- Seals a round lead where it enters a motor, and grips it.
- Lead: soft jacket, 6 mm diameter.
- Space: a ring round the lead, 9.25 mm across at its closed end. It lies between the flat tip of a threaded nose and the floor of the nut on it, each with a 6.5 mm hole. Fully tightened, the two faces stand 2.2 mm apart.
- The part is threaded on the lead before the plug is fitted, and must slide by hand.
- Dust and water jets outside (IP65); about 100 °C beside the motor.
- Two leads on each motor: 100,000 a year.

The nut should do the sealing, so the bush starts as a sliding fit and is squeezed tight. It is a plain ring, 9 mm outside and 6 mm inside, that slides along the lead and drops into the nut.

It is 2.8 mm thick. The nut closes it to 2.2 mm, and since rubber keeps its volume, the ring first fills its pocket and then swells inward onto the jacket. That gives seal and grip together, without a cone on either plastic part.

FKM keeps its spring at 100 °C, where cheaper nitrile would harden over the years. One outer edge has a 0.3 mm chamfer that leads into the nut. The ring is pressed in a two-part mould that parts at the face against the nose, so no flash lies in the bore, where it would make a leak along the jacket.

The model, in FreeCAD:

```python
"""Cable bush."""

import FreeCAD as App
import Part
from FreeCAD import Vector

BUSH_D = 9
BUSH_T = 2.8
LEAD_D = 6


def section(*points):
    """A half section from (radius, z), ready to revolve about z."""
    corners = [Vector(r, 0, z) for r, z in points]
    return Part.Face(Part.makePolygon(corners + corners[:1]))


bush = section(
    (LEAD_D / 2, 0),
    (BUSH_D / 2, 0),
    (BUSH_D / 2, BUSH_T - 0.3),
    (BUSH_D / 2 - 0.3, BUSH_T),
    (LEAD_D / 2, BUSH_T),
).revolve(Vector(0, 0, 0), Vector(0, 0, 1), 360)

result = bush
Part.show(result)
```
